The control box of a taping machine holds its mains parts. This is its left side, 146 deep and 366 high. Positions are in mm (depth, height) from the front bottom corner.

- Front panel, floor and top meet its edges. A door lies flush in the back, beginning 18.5 from the wall's outside; floor and top frame it too.
- Two arms pass through without touching: one 40 high at height 337, 2 to 12 deep; one 60 wide, tilted 15°, at height 37.7, 1.5 to 11.5 deep.
- Mains inlet: snaps into 28 × 48 at (112, 272).
- M12 cable gland at (22, 44).
- Pressed earth studs, hole 4, at (88, 190) and (112, 190).
- M4 screws: door switch (116, 132) and (116, 148); air regulator (50, 225) and (78, 225); door bolt (139, 183).
- Warm air leaves near the top.
- No opening may admit a finger.
- 120 a year, without press dies.

A sheet with this many openings is best cut by laser: inlet, gland, studs, switch and regulator then need no tooling. It is 1.5 DC01, which folds and welds well, and is powder coated once the box is welded.

The back edge is folded in by 17, which frames the door with a gap of 1.5 and stiffens the wall. The fold's ends are mitred at 45° to meet those of floor and top, with a small relief at each corner so that the bend does not tear.

Both arms lie close behind the front panel, so their openings are notches from the front edge, 12.5 deep. They are 41 and 68 high. That leaves 0.5 and about 3 above and below, so the arms don't touch the notches and no finger gets in.

Seven upright slots of 3 × 40, centred at height 325, let out warm air.

The door bolt's hole ends only 1.5 from the bend and would be pulled out of shape, so it is drilled after folding.

CAD program (OpenSCAD, mm):

```openscad
// Box left wall.

$fn = 96;

SHEET = 1.5;
BEND_R = 1.5;
CLEAR_M4 = 4.5;  // ISO 273 clearance hole
FOOT_H = 22;
BAR_T = 10;
PAN_Z = FOOT_H + BAR_T;
COVER_GAP = 0.5;
BOX_X = -734;
BOX_D = 146;
BOX_H = 366;
BOX_FLANGE = 17;
PIVOT_DEEP = 7;  // door pivot from the back
DOOR_BOLT_HOLE = 5;
EARTH_HOLE = 4;
INLET_AT = [112, 272];  // IEC 60320 C14 module; the air hose passes under its plug
INLET_CUT = [28, 48];
REGULATOR_AT = [64, 225];
REGULATOR_HOLES = 28;
GLAND_AT = [22, 44];  // take-up motor cable
GLAND_HOLE = 12.3;
EARTH_STUDS = [[112, 190], [88, 190]];
INTERLOCK_AT = [116, 140];
INTERLOCK_HOLES = 16;
VENT = [40, 3];
VENT_PITCH = 8;
VENTS = 7;
WALL_VENTS_AT = [95, 325];
TAKEUP_X = -948;
TAKEUP_Z = 127;
TAKEUP_ANGLE = 15;
TAKEUP_ARM_W = 60;
FLAT_ARM_T = 10;
COVER_Z = 369;
COVER_ARM_W = 40;

eps = 0.01;

function arc(centre, r, from, to, steps = 24) =
    [for (i = [0 : steps]) let (a = from + (to - from) * i / steps)
        centre + r * [cos(a), sin(a)]];

// Section of the sheet in (x, y), with its bend at the rear corner.
module folded() {
    centre = [SHEET + BEND_R, BOX_D - SHEET - BEND_R];
    polygon(concat(
        [[0, 0], [SHEET, 0]],
        arc(centre, BEND_R, 180, 90),
        [[BOX_FLANGE, BOX_D - SHEET], [BOX_FLANGE, BOX_D]],
        arc(centre, BEND_R + SHEET, 90, 180)
    ));
}

// Cuts the rear flange's lower end at 45 degrees, with a square relief in the corner.
module mitre() {
    zone = SHEET + BEND_R + 0.1;
    far = BOX_FLANGE + 1;
    gap = 0.3;
    translate([0, BOX_D + eps, 0])
        rotate([90, 0, 0])
            linear_extrude(zone + eps)
                polygon([[-eps, -eps], [far, -eps], [far, far + gap],
                         [zone, zone + gap], [-eps, zone + gap]]);
}

module box_wall() {
    difference() {
        linear_extrude(BOX_H) folded();
        mitre();
        translate([0, 0, BOX_H]) mirror([0, 0, 1]) mitre();
    }
}

// Notch for an arm in the wall's front edge, drawn in (y, z).
module arm_notch(width, middle) {
    translate([-eps, middle - width / 2])
        square([SHEET + FLAT_ARM_T + 2 * COVER_GAP + eps, width]);
}

module drill(d, points) {
    for (p = points) translate(p) circle(d = d);
}

module vents(place) {
    for (i = [0 : VENTS - 1])
        translate(place + [(i - (VENTS - 1) / 2) * VENT_PITCH, 0])
            hull()
                for (s = [-1, 1])
                    translate([0, s * (VENT[0] - VENT[1]) / 2]) circle(d = VENT[1]);
}

// All openings in the wall, drawn in (y, z).
module openings() {
    arm_notch(COVER_ARM_W + 2 * COVER_GAP, COVER_Z - PAN_Z);
    arm_notch(TAKEUP_ARM_W / cos(TAKEUP_ANGLE) + 6,
              TAKEUP_Z - PAN_Z - (BOX_X - TAKEUP_X) * tan(TAKEUP_ANGLE));
    translate(INLET_AT) square(INLET_CUT, center = true);
    drill(GLAND_HOLE, [GLAND_AT]);
    drill(EARTH_HOLE, EARTH_STUDS);
    drill(CLEAR_M4, [for (s = [-1, 1]) INTERLOCK_AT + [0, s * INTERLOCK_HOLES / 2]]);
    vents(WALL_VENTS_AT);
    drill(CLEAR_M4, [for (s = [-1, 1]) REGULATOR_AT + [s * REGULATOR_HOLES / 2, 0]]);
    drill(DOOR_BOLT_HOLE, [[BOX_D - PIVOT_DEEP, BOX_H / 2]]);
}

difference() {
    box_wall();
    translate([-eps, 0, 0])
        rotate([90, 0, 90])
            linear_extrude(SHEET + 2 * eps) openings();
}
```
